A cupboard door 340 mm wide and 639 high holds a loose cherry panel that swells and shrinks by about 2.6 mm a year; design the upright on its opening side, 100 of them yearly. The panel's edge lies 52 mm in from the door's outer edge, is 5.5 mm thick, and bears on foam spacers that must be squeezed to 5 mm; rails 57 mm wide join at both ends. From the outer edge and lower end, an M4 knob screw passes at 25 and 464 mm and a catch strike is fixed by a 3 x 16 mm screw at 19 and 424 mm. Closed, the door laps its frame by 7 mm over 3 mm of clearance, on 2 mm bumpers, and enters the opening by 9 mm. It has to bear 300 N hung on this side.

The panel decides the inner edge. A groove 6 mm wide gives its 5.5 mm tongue half a millimetre of play, and the groove bottom lies 47 mm from the outer edge, 5 mm beyond the panel, just the squeezed thickness of the foam. The panel can move and is never glued to the frame.

The stile is moulded from cherry, 57 x 20 mm. Its outer lip, 9 mm thick and 10 wide, covers the 3 mm clearance and laps the frame by 7.

The end mortises are 6 mm wide and in line with the groove, so groove and tenon share one plane. They are 23 mm deep for a 22 mm tenon. Hanging 300 N here puts about 18 Nm on each joint, or 1.6 MPa over the tenon's two 22 x 37 mm faces.

The router cuts the mortises, mitres the inner moulding, and lips and rounds the ends to match the outer edge. It also drills the 4.5 mm knob hole and a blind pilot for the strike.

The model, in CadQuery:

```python
"""Lower left knob stile, the right-hand upright of the left door.

Drawn upside down: x runs in from the outer edge, y back from the front, z down from the middle of its length.
"""

import cadquery as cq

LOWER = (108, 747)  # lower and upper edge
DOOR_T = 20
FRAME_W = 57
STICKING = 10
EDGE_R = 4
LIP = 9
REBATE = 10
TENON_T, TENON_L = 6, 22
KNOB_IN = 25
KNOB_Z = 572
CATCH_DROP = 40
SMALL = (3, 16)
FLAT_W = FRAME_W - STICKING
DOOR_EDGE = [(REBATE, DOOR_T), (REBATE, LIP), (0, LIP), (0, 0), (FLAT_W + 3, 0), (FLAT_W + 3, 3.5), (FRAME_W, 3.5), (FRAME_W, LIP), (FLAT_W, LIP)]
DOOR_SECTION = [*DOOR_EDGE, (FLAT_W, LIP + TENON_T), (FRAME_W, LIP + TENON_T), (FRAME_W, DOOR_T)]


def door_stile(door):
    """Both ends are lipped and rounded like the outer edge, and notched and mortised for a rail."""
    end = (door[1] - door[0]) / 2
    stile = cq.Workplane("XY", origin=(0, 0, -end)).polyline(DOOR_SECTION).close().extrude(2 * end)
    for x, y, radius in [(0, 0, EDGE_R), (FLAT_W + 3, 0, 3), (FRAME_W, 3.5, 5)]:
        stile = stile.edges(cq.selectors.NearestToPointSelector((x, y, 0))).fillet(radius)

    lipped = (
        cq.Workplane("YZ")
        .polyline([
            (0, -end), (LIP, -end), (LIP, REBATE - end), (DOOR_T, REBATE - end),
            (DOOR_T, end - REBATE), (LIP, end - REBATE), (LIP, end), (0, end),
        ])
        .close()
        .extrude(FRAME_W)
        .edges("|X and <Y")
        .fillet(EDGE_R)
    )
    stile = stile.intersect(lipped)

    notch = (
        cq.Workplane("XZ")
        .polyline([(FRAME_W, end - FRAME_W), (FRAME_W, end), (FLAT_W, end), (FLAT_W, end - FLAT_W)])
        .close()
        .extrude(-DOOR_T)
    )
    mortise = (
        cq.Workplane("YZ", origin=(FLAT_W, LIP + TENON_T / 2, end))
        .slot2D(2 * FLAT_W + TENON_T, TENON_T, 90)
        .extrude(-TENON_L - 1)
    )
    for tool in (notch, mortise):
        stile = stile.cut(tool).cut(tool.mirror("XY"))
    return stile


def hole(x, y, z, d, depth):
    """A hole going in from the rear, its mouth at x, y, z."""
    return cq.Workplane("XZ", origin=(x, y, z)).circle(d / 2).extrude(depth)


door = LOWER
side = -1
knob = side * (KNOB_Z - sum(door) / 2)
catch = side * (KNOB_Z - CATCH_DROP - sum(door) / 2)

result = (
    door_stile(door)
    .cut(hole(KNOB_IN, DOOR_T, knob, 4.5, DOOR_T))
    .cut(hole(19, DOOR_T + 2, catch, round(0.7 * SMALL[0], 1), SMALL[1] + 1))
)
```
